- Carries a servo motor's rotor and drives a pulley or coupling at 3000 rpm.
- All positions in mm from the motor's mounting face, minus towards the load.
- Load end: 14 h6 from the tip at -30; key 5 x 5 x 20 with its middle at -18; M4 thread 15 deep.
- Lip seal for a 15 mm shaft, from -2.8 to 2.2.
- Front bearing: bore 15, from 3.5 to 14.5, fixed both ways. Rear bearing: bore 12, from 92 to 100.
- Rotor core and end rings: bore 17, from 22 to 83, with a 3 mm key tab in the core; pushed on from the rear.
- Encoder hub: bore 8, from 105.5, clamped by set screws at 109.3.
- 180 N across at -15, 90 N along either way, 3.81 N m peak.
- 20,000 a year.

Everything goes on from one end or the other, so the diameters fall away from a single 20 mm collar between front bearing and rotor. It stops both. A circlip groove in front of the bearing fixes it the other way.

That groove, 14.3 mm across, is the weakest place in bending because of its notch: 180 N × 18.5 mm over 287 mm³ is 12 MPa before the notch's effect. Plain C45 is ample, and it turns and grinds well. The bar is turned, its keyways milled, and journals and seats ground between centres. That takes a 60° centre in each end. A flat stub would give the grinder nothing to hold, and in a plain 90° countersink, 5.2 mm across, his centre would bear only on the thread's mouth. So the stub has a centre 4.2 mm across, and the M4 hole's countersink is 60° and 6.7 mm across.

The seal track is 14.96 mm, a little under the bearing's 15, so the bearing passes without scraping it. The rotor seat is 17.02 for a light press. Behind it the shaft drops to 16, so the core slides freely until it reaches its seat. The core's keyway runs out at the rear for the same reason.

The 8 mm stub is plain and round, so the encoder can be clamped at any angle.

CAD program (FreeCAD, mm):

```python
"""Shaft."""

import math

import FreeCAD as App
import Part
from FreeCAD import Vector

lead_in = 0.4
neck_end = 10
pilot_h = 3
front_bearing = (15, 35, 11)  # 6202, the fixed bearing
front_seat_floor = 3.5
front_bearing_end = front_seat_floor + front_bearing[2]
housing_len = 88
housing_end = neck_end + housing_len
stator_x = 25
rear_bearing = (12, 28, 8)  # 6001: it passes the stator's bore, and slides in its seat as the housing warms
rear_seat_floor = 3.5
shield_back = 5.5
washer_room = 1.5
rear_bearing_x = housing_end + rear_seat_floor - washer_room - rear_bearing[2]
sheet, sheets = 0.5, 110
stack = sheet * sheets
core_bore = 17
ring_t = 3
spline_w, spline_depth = 3, 1.4
shaft_d, shaft_out, shaft_chamfer = 14, 30, 0.7
key_w, key_len, key_x, keyway_depth = 5, 20, -18, 3
keyway_w = key_w - 0.03  # P9
end_thread, end_thread_len = 4, 15
thread_centre_d, stub_centre = 6.7, (2, 4.2, 4)  # 60° centres for grinding; the stub's has a pilot, a mouth and a depth
seal_track_d, collar_d, neck_d, stub_d = 14.96, 20, 16, 8
journal_grip = 0.005
core_grip = 0.02
clip_groove = (14.3, 1.1)  # DIN 471 15 x 1
encoder_x = housing_end + shield_back
stub_len = 20


def revolved(points):
    """A closed section of radii and places along the shaft, revolved about Z."""
    corners = [Vector(x, 0, z) for x, z in points]
    face = Part.Face(Part.makePolygon(corners + corners[:1]))
    return face.revolve(Vector(0, 0, 0), Vector(0, 0, 1), 360)


def centre_hole(radius, mouth_radius, depth, z, way):
    """A hole with a 60° countersink, from z along the shaft."""
    base, axis = Vector(0, 0, z), Vector(0, 0, way)
    cone_h = mouth_radius / math.tan(math.radians(60 / 2))
    hole = Part.makeCylinder(radius, depth, base, axis)
    return hole.fuse(Part.makeCone(mouth_radius, 0, cone_h, base, axis))


def slot(length, width, floor, z, height):
    """A round-ended slot along the shaft, centred on z, from its floor outwards along Y."""
    r = width / 2
    low, high = z - length / 2 + r, z + length / 2 - r
    a, b = Vector(-r, floor, low), Vector(-r, floor, high)
    c, d = Vector(r, floor, high), Vector(r, floor, low)
    wire = Part.Wire([
        Part.LineSegment(a, b).toShape(),
        Part.Arc(b, Vector(0, floor, high + r), c).toShape(),
        Part.LineSegment(c, d).toShape(),
        Part.Arc(d, Vector(0, floor, low - r), a).toShape(),
    ])
    return Part.Face(wire).extrude(Vector(0, height, 0))


core_from, core_to = stator_x - ring_t, stator_x + stack + ring_t
clip_x = front_seat_floor - clip_groove[1]
shaft_end = encoder_x + stub_len
shaft_steps = [  # diameter, where it ends
    (shaft_d - 0.005, -pilot_h - 1), (seal_track_d, clip_x), (front_bearing[0] + journal_grip, front_bearing_end), (collar_d, core_from),
    (core_bore + core_grip, core_to + 1.5), (neck_d, rear_bearing_x), (rear_bearing[0] + journal_grip, rear_bearing_x + rear_bearing[2] + 1), (stub_d - 0.01, shaft_end)]
spline_span = (core_from + 1.5, rear_bearing_x + 2)


def shaft_outline(steps):
    """Radius and place along the shaft, from its tip; small steps are ramps, and shoulders have a lead-in."""
    points = [(steps[0][0] / 2 - shaft_chamfer, -shaft_out), (steps[0][0] / 2, shaft_chamfer - shaft_out)]
    for (d, z), (after, _) in zip(steps, steps[1:]):
        way = 1 if after > d else -1
        low, high = sorted((d / 2, after / 2))
        step = [(low, z), (high, z + way)] if high - low < 1 else [(low, z), (high - lead_in, z), (high, z + way * lead_in)]
        points += step[::way]
    return points + [(steps[-1][0] / 2, shaft_end - lead_in), (steps[-1][0] / 2 - lead_in, shaft_end)]


shaft = revolved([(0, -shaft_out), *shaft_outline(shaft_steps), (0, shaft_end)])
shaft = shaft.cut(revolved([(clip_groove[0] / 2, clip_x), (stub_d, clip_x), (stub_d, clip_x + clip_groove[1]), (clip_groove[0] / 2, clip_x + clip_groove[1])]))
shaft = shaft.cut(centre_hole(end_thread / 2, thread_centre_d / 2, end_thread_len, -shaft_out, 1))
shaft = shaft.cut(centre_hole(stub_centre[0] / 2, stub_centre[1] / 2, stub_centre[2], shaft_end, -1))
shaft = shaft.cut(slot(key_len, keyway_w, shaft_d / 2 - keyway_depth, key_x, key_w))
shaft = shaft.cut(slot(spline_span[1] - spline_span[0], spline_w, core_bore / 2 - spline_depth, sum(spline_span) / 2, spline_w))

result = shaft.removeSplitter()
Part.show(result)
```
